When a gauge has no pressure, its pointer should come to rest against something at zero. The datum is the back of the dial.

1. Dial: aluminium, 0.8 mm thick, with a 1.25 mm hole.
2. Behind the dial only 0.3 mm is free.
3. Pointer: 0.3 mm thick, its underside 1.8 mm up. It comes round sideways and must not ride over the pin, even if bent up by a millimetre.
4. Window: 6 mm up.
5. Load: the light touch of a hairspring, and a slap when the gas is let off quickly.
6. The pin must stand square, never work loose, and go in from the front without glue or thread.
7. Needed: 50,000 a year.

A riveted pin needs no thread or glue, and fits the 0.3 mm behind the dial. The pin is C260 brass wire, 1.2 mm across, soft enough to be headed and riveted cold.

A collar, 2.5 mm across and 0.4 mm thick, seats on the dial's face and holds the pin square. It takes 1.7 mm of wire to fill, about one and a half diameters, so a single heading blow can form it without buckling. The tail is then spread behind the dial to 1.8 mm wide and 0.3 mm high, which uses all the room there. Collar and rivet clamp the sheet between them.

The pin's top is 3.4 mm above the datum. The pointer's upper face runs at 2.1 mm, so 1.3 mm is left for a bent pointer, and 2.6 mm remains to the window. The top edge is chamfered by 0.2 mm.

The model, in CadQuery:

```python
"""Stop pin."""

import cadquery as cq

DIAL_T = 0.8
PIN_D = 1.2
PIN_TOP = DIAL_T + 2.6
PIN_COLLAR, PIN_COLLAR_TOP = 2.5, DIAL_T + 0.4
PIN_STAKE = (1.8, 0.3)


rim, high = PIN_STAKE
pin = cq.Workplane("XY").circle(PIN_D / 2).extrude(PIN_TOP).faces(">Z").edges().chamfer(0.2)
collar = cq.Workplane("XY", origin=(0, 0, DIAL_T)).circle(PIN_COLLAR / 2).extrude(PIN_COLLAR_TOP - DIAL_T)
stake = cq.Workplane("XY").circle(rim / 2).extrude(-high)

result = pin.union(collar).union(stake)
```
